A wind-up toy needs a brake that rocks against a star wheel and keeps the pace down. At full wind about 0.1 N mm reaches the star, which mustn't pass 26 turns a second or the toy falls over. It must start by itself every time.

Positions in mm from this piece's axis; heights from the case floor. The star's axis is 3.8 below. The star has six points of radius 2.8, root 1.8, at height 2.8 to 4.0. Under it, from 0.3 to 2.8, runs a pinion of 2.63 diameter. The case has a 1.28 bearing hole through its floor, with a ring 0.2 high. The middle plate, at 4.2, has a 1.28 hole 2.5 deep. A pillar in the case comes within 2.85 of the axis, and the case's wall passes 2.3 above it. Expect rocking of 12 degrees each way, up to 15 when well oiled. We build 200,000 toys a year, one in each.

At a given torque inertia sets the pace, and there is little room for it, so the material must be heavy. Zinc is about 4.7 times as dense as acetal; the same shape in acetal would rock about 2.2 times as fast. Die casting gives the whole piece in one shot, spindle included. I estimate 23 turns a second at the star, still to be tested.

Two round-nosed pallets stand 90 degrees apart as seen from the star, a tooth and a half, and reach 0.35 mm into it. That shallow bite lets the sloping teeth throw either pallet out, so it can't lock and starts by itself.

The weight sits below the star's level, 5.2 mm across and 2.2 thick. That is 0.25 mm clear of the pillar. A full circle would foul the pinion, whose teeth come within 2.49 mm of the axis, so a flat at 1.9 mm faces it and clears it at 15 degrees as well. A second flat, at 1.3 mm on the far side, clears the case's wall. The journals are 1.2 mm.

The part in CadQuery (millimetres):

```python
"""Anchor. Its axis is z and the star lies toward -y; z = 0 is 3.8 above the case floor."""

from math import cos, radians, sin, sqrt
import cadquery as cq


def polar(start, length, angle):
    return (start[0] + length * cos(radians(angle)), start[1] + length * sin(radians(angle)))


def both_sides(half):
    """A symmetric outline from the points of its right half."""
    return [*half, *[(-u, v) for u, v in reversed(half)]]


DRAFT = 1.0
PLAY = 0.05  # the lower journal ends this far inside the case's outer face
LEAD_IN = 0.3
MOTOR_HALF, CASE_WALL = 4.6, 0.8
PARTITION_X = 0.4
GEAR_FLOOR = CASE_WALL - MOTOR_HALF
END_PLAY = 0.1
THRUST_RING = 0.2  # on the gear case's floor, round each bearing
IDLER_X = GEAR_FLOOR + THRUST_RING + END_PLAY  # the spindle's lower shoulder and the weight's lower face
GEAR_TOP = PARTITION_X - END_PLAY
ANCHOR_REACH, ANCHOR_WIDTH, ANCHOR_BACK = 3.8, 1.6, 1.3
ANCHOR_WEIGHT_R, ANCHOR_WEIGHT_FLAT = 2.6, 1.9  # a weight beside the star, with a flat toward the escape wheel's pinion
ANCHOR_X = GEAR_TOP - ANCHOR_WIDTH
PALLET, PALLET_R = polar((0, -ANCHOR_REACH), 2.85, 45), 0.4
JOURNAL_R, SPINDLE_R, SPINDLE_END = 0.6, 0.75, 2.8


def level(z):
    return cq.Workplane("XY", origin=(0, 0, z))


def spindle():
    """The spindle, with a journal at each end. Its long end stops 0.1 short of the floor of its hole in the middle plate."""
    lower_end = PLAY - MOTOR_HALF
    journals = (
        level(lower_end)
        .circle(JOURNAL_R)
        .extrude(SPINDLE_END - lower_end)
        .faces("<Z or >Z")
        .edges()
        .chamfer(LEAD_IN)
    )
    return journals.union(level(IDLER_X).circle(SPINDLE_R).extrude(GEAR_TOP - IDLER_X))


def make_anchor():
    """It rocks from pallet to pallet on the star wheel; its zinc weight should hold the star to about 23 turns a second at full wind."""
    u, v = PALLET
    arms = (
        level(ANCHOR_X)
        .polyline(both_sides([(u - 0.3, -0.6), (u - 0.3, v), (u + PALLET_R, v), (u + 0.55, -0.2), (1.2, ANCHOR_BACK)]))
        .close()
        .extrude(ANCHOR_WIDTH)
    )
    pallets = level(ANCHOR_X).pushPoints([(-u, v), (u, v)]).circle(PALLET_R).extrude(ANCHOR_WIDTH)

    back = sqrt(ANCHOR_WEIGHT_R**2 - ANCHOR_BACK**2)
    flat = sqrt(ANCHOR_WEIGHT_R**2 - ANCHOR_WEIGHT_FLAT**2)
    weight = (
        level(ANCHOR_X)
        .moveTo(-flat, -ANCHOR_WEIGHT_FLAT)
        .lineTo(flat, -ANCHOR_WEIGHT_FLAT)
        .threePointArc((ANCHOR_WEIGHT_R, 0), (back, ANCHOR_BACK))
        .lineTo(-back, ANCHOR_BACK)
        .threePointArc((-ANCHOR_WEIGHT_R, 0), (-flat, -ANCHOR_WEIGHT_FLAT))
        .close()
        .extrude(IDLER_X - ANCHOR_X, taper=DRAFT)
    )
    return spindle().union(arms).union(pallets).union(weight)


result = make_anchor()
```
